We need the load-carrying inside of a chair back's top rail. White plastic, 20 mm across, is moulded round it and should be no thicker than 4.5 mm.

Datum is the rail's middle, x sideways, y forward, z up. The rail bows rearward at radius 1,800. Each end joins a Ø22 steel post whose axis passes through x = ±169, y = 8; going up 418 mm, each post leans 39 outward and 76 rearward. Five Ø5 spindle wires arrive from below at x = 0, ±56 and ±112 on the rail's curve. Followed downward over 152 mm, they run 28 to 29 forward, and the outer ones close in by 8 and 16. They are steel too, and must be held firmly.

A hard lean puts 400 N along the rail, rearward. 50,000 a year; outdoor use.

Twenty millimetres of plastic with walls of 4.5 at most calls for a core of 11 mm or more. I use stock 12 x 1 tube in S355, which leaves 4 mm.

Between the posts it spans 316 mm. With 400 N spread along it and its ends taken as free to turn, the moment is 400 x 316 / 8 = 15.8 Nm. The section modulus is 88 mm³, so that is 180 MPa, about half of yield.

The tube is bent to the 1,800 radius. Each end is notched to a 22 mm cylinder along its post's own lean, so it seats all round for the weld. Five 5.4 mm holes go through the lower wall only, each in line with its wire: 0.4 mm of play lets the wires enter. They lie near the neutral axis for a rearward push, so they cost little strength. The rail is zinc-plated after welding.

The model, in OpenSCAD:

```openscad
// Top rail core.

$fn = 96;

KNEE = [133, 77, 500];
TOP = [172, 1, 918];
BACK_RINGS = [507, 582, 659, 735, 812];
TOP_RAIL = [887, 20, 56];
SPINDLE_RAIL = [BACK_RINGS[3], 17, 48];
BOW_R = 1800;
PLACES = [-2:2]; // five spindles
LEG_TUBE = 22;
BAR = [12, 1];
WIRE_HOLE = 5.4;
SIDES = [1, -1];
BACK = TOP - KNEE;

function sided(point, side) = [side * point.x, point.y, point.z];

// The point of an upright's axis at that height, on its straight back.
function post(z) = KNEE + BACK * ((z - KNEE.z) / BACK.z);

// The point of a back rail's axis at x.
function bow(z, x) =
    let (end = post(z))
    [x, end.y + sqrt(BOW_R^2 - end.x^2) - sqrt(BOW_R^2 - x^2), z];

rail = TOP_RAIL;
middle = bow(rail[0], 0);
end = post(rail[0]) - middle;

d = BAR[0];
wall = BAR[1];

// Turns the z axis to the direction v
module along(v) {
    rotate([0, acos(v.z / norm(v)), atan2(v.y, v.x)])
        children();
}

// A back rail's arc from upright to upright, about its own middle
module bowed_tube() {
    half_angle = asin(end.x / BOW_R);
    translate([0, BOW_R, 0])
        rotate([0, 0, -90 - half_angle])
            rotate_extrude(angle = 2 * half_angle, $fn = 600)
                translate([BOW_R, 0])
                    difference() {
                        circle(d = d, $fn = 64);
                        circle(r = d / 2 - wall, $fn = 64);
                    }
}

difference() {
    bowed_tube();

    // The two upright cores notch the ends
    for (side = SIDES)
        translate(sided(end, side))
            along(sided(BACK, side))
                cylinder(d = LEG_TUBE, h = 2 * LEG_TUBE, center = true);

    // Where the spindle wires enter the rail's core
    for (k = PLACES) {
        a = bow(TOP_RAIL[0], k * TOP_RAIL[2]);
        b = bow(SPINDLE_RAIL[0], k * SPINDLE_RAIL[2]);
        translate(a - middle)
            along(b - a)
                cylinder(d = WIRE_HOLE, h = BAR[0]);
    }
}
```
